Please design the piece that joins a claw's base plate to the disc horn of a robot arm's wrist. Two identical ones are used, one on each face of the plate, back to back.

Take the plate's face as z = 0 and its centreline as y = 0. The plate offers two M3 screws at x = -19.3, y = ±5.9. The horn's face stands upright at x = -31. Its axis runs along X, 1.25 mm below z = 0, and it is 20 mm across. Your M3 screw enters it at y = 0, z = 5.75. An ISO 7045 M3 head, 5.6 mm across and 2.4 mm high, stands on the horn's axis and points at the plate; clear it. The servo starts at x = -10.

The claw weighs 123 g and holds 0.3 kg at 109 mm from the horn, about 0.4 N m in all. We need 40,000 a year, for indoor use, at low cost.

Two faces at right angles with screws in each make an angle bracket. At 40,000 a year it is pierced and bent from strip. Only the wrist hole is drilled after bending: its edge lies 0.45 mm from the bend, which would pull a pierced hole out of shape. I take 1.5 mm 5052-H32, because it bends well to the 2 mm inner radius.

The bracket is 19 mm wide, just inside the horn, and its flange is 9 mm high. The wrist hole is 3.6 mm, to absorb the scatter of two bends and the coats; the foot's holes are 3.4 mm. The flat under the wrist screw's head ends 2.25 mm below the hole's centre, so a 5.6 mm head would ride 0.08 mm up the bend. That screw must have a small pan head, 5 mm across, which rides up by less than 0.02 mm.

The horn's centre screw would foul the back of the bend. A round hollow, 6 mm across and 2.6 mm deep, clears its head. It is cut after bending, with a 1.5 mm corner radius, and leaves about 0.5 mm of metal at its thinnest.

The rest has to carry the load. Across the 14 mm between the two screws, 0.4 N m pulls with 29 N. At a 5 mm lever, on the uncut 13.5 mm of width alone, that is about 29 MPa, which is low for this alloy.

CAD program (FreeCAD, mm):

```python
"""Wrist bracket. Its foot lies on z = 0; X and Y are the claw's."""

import math
import FreeCAD as App
import Part
from FreeCAD import Vector

PLATE = 2.5
SCREW_HOLE = 3.4
BRACKET_SHEET, BRACKET_BEND_R = 1.5, 2
BRACKET_WIDTH, BRACKET_HEIGHT = 19, 9
BRACKET_FACE_X, BRACKET_TOE_X = -31, -16
BRACKET_TOE_R, BRACKET_TOP_R = 4, 5.4
BRACKET_SCREW_X, BRACKET_SCREW_Y = -19.3, 5.9
WRIST_HOLE = 3.6  # ISO 273 coarse for M3: it takes up the coats and the scatter of both bends
HEAD_ROOM_D, HEAD_ROOM_DEPTH, HEAD_ROOM_R = 6, 2.6, 1.5  # behind the bends, for the ISO 7045 M3 head in the middle of the wrist's horn
HORN_CIRCLE = 14
WRIST_HOLE_Z = (HORN_CIRCLE - PLATE) / 2  # the two flanges take the 14 mm screw circle of a wrist servo's horn
RIGHT, LEFT = -1, 1  # towards -Y and +Y
SIDES = (RIGHT, LEFT)
BRACKET_SCREWS = [(BRACKET_SCREW_X, s * BRACKET_SCREW_Y) for s in SIDES]


def arc(centre, radius, start, end):
    """Edge from the start point to the end point, a quarter turn around the centre."""
    middle = (start + end) * 0.5 - centre
    middle.normalize()
    return Part.Arc(start, centre + middle * radius, end).toShape()


inner_x = BRACKET_FACE_X + BRACKET_SHEET
wrist = Vector(BRACKET_FACE_X, 0, -PLATE / 2)

# Side profile, with both radii of the bend around one centre
y = -BRACKET_WIDTH / 2
outer_r = BRACKET_BEND_R + BRACKET_SHEET
bend = Vector(BRACKET_FACE_X + outer_r, y, outer_r)
outer_foot = Vector(bend.x, y, 0)
outer_flange = Vector(BRACKET_FACE_X, y, bend.z)
inner_foot = Vector(bend.x, y, BRACKET_SHEET)
inner_flange = Vector(inner_x, y, bend.z)
profile = Part.Wire([
    *Part.makePolygon([outer_foot, Vector(BRACKET_TOE_X, y, 0),
                       Vector(BRACKET_TOE_X, y, BRACKET_SHEET), inner_foot]).Edges,
    arc(bend, BRACKET_BEND_R, inner_foot, inner_flange),
    *Part.makePolygon([inner_flange, Vector(inner_x, y, BRACKET_HEIGHT),
                       Vector(BRACKET_FACE_X, y, BRACKET_HEIGHT), outer_flange]).Edges,
    arc(bend, outer_r, outer_flange, outer_foot),
])
bracket = Part.Face(profile).extrude(Vector(0, BRACKET_WIDTH, 0))

# Corners of the toe and of the flange's top
side_edges = [e for e in bracket.Edges if abs(abs(e.CenterOfMass.y) - BRACKET_WIDTH / 2) < 0.01]
toe_edges = [e for e in side_edges if abs(e.CenterOfMass.x - BRACKET_TOE_X) < 0.01]
bracket = bracket.makeFillet(BRACKET_TOE_R, toe_edges)
side_edges = [e for e in bracket.Edges if abs(abs(e.CenterOfMass.y) - BRACKET_WIDTH / 2) < 0.01]
top_edges = [e for e in side_edges if abs(e.CenterOfMass.z - BRACKET_HEIGHT) < 0.01]
bracket = bracket.makeFillet(BRACKET_TOP_R, top_edges)

holes = [Part.makeCylinder(SCREW_HOLE / 2, BRACKET_SHEET + 2, Vector(x, y, -1)) for x, y in BRACKET_SCREWS]
holes.append(Part.makeCylinder(WRIST_HOLE / 2, BRACKET_SHEET + 2,
                               Vector(BRACKET_FACE_X - 1, 0, WRIST_HOLE_Z), Vector(1, 0, 0)))

# Room for the screw head, turned around the wrist's axis
room_end = wrist + Vector(HEAD_ROOM_DEPTH, 0, 0)
room_side = wrist + Vector(0, HEAD_ROOM_D / 2, 0)
arc_start = room_end + Vector(0, HEAD_ROOM_D / 2 - HEAD_ROOM_R, 0)
arc_end = room_side + Vector(HEAD_ROOM_DEPTH - HEAD_ROOM_R, 0, 0)
arc_centre = Vector(arc_end.x, arc_start.y, wrist.z)
room = Part.Wire([
    *Part.makePolygon([wrist, room_end, arc_start]).Edges,
    arc(arc_centre, HEAD_ROOM_R, arc_start, arc_end),
    *Part.makePolygon([arc_end, room_side, wrist]).Edges,
])
head_room = Part.Face(room).revolve(wrist, Vector(1, 0, 0), 360)

for tool in holes + [head_room]:
    bracket = bracket.cut(tool)

result = bracket
Part.show(result)
```
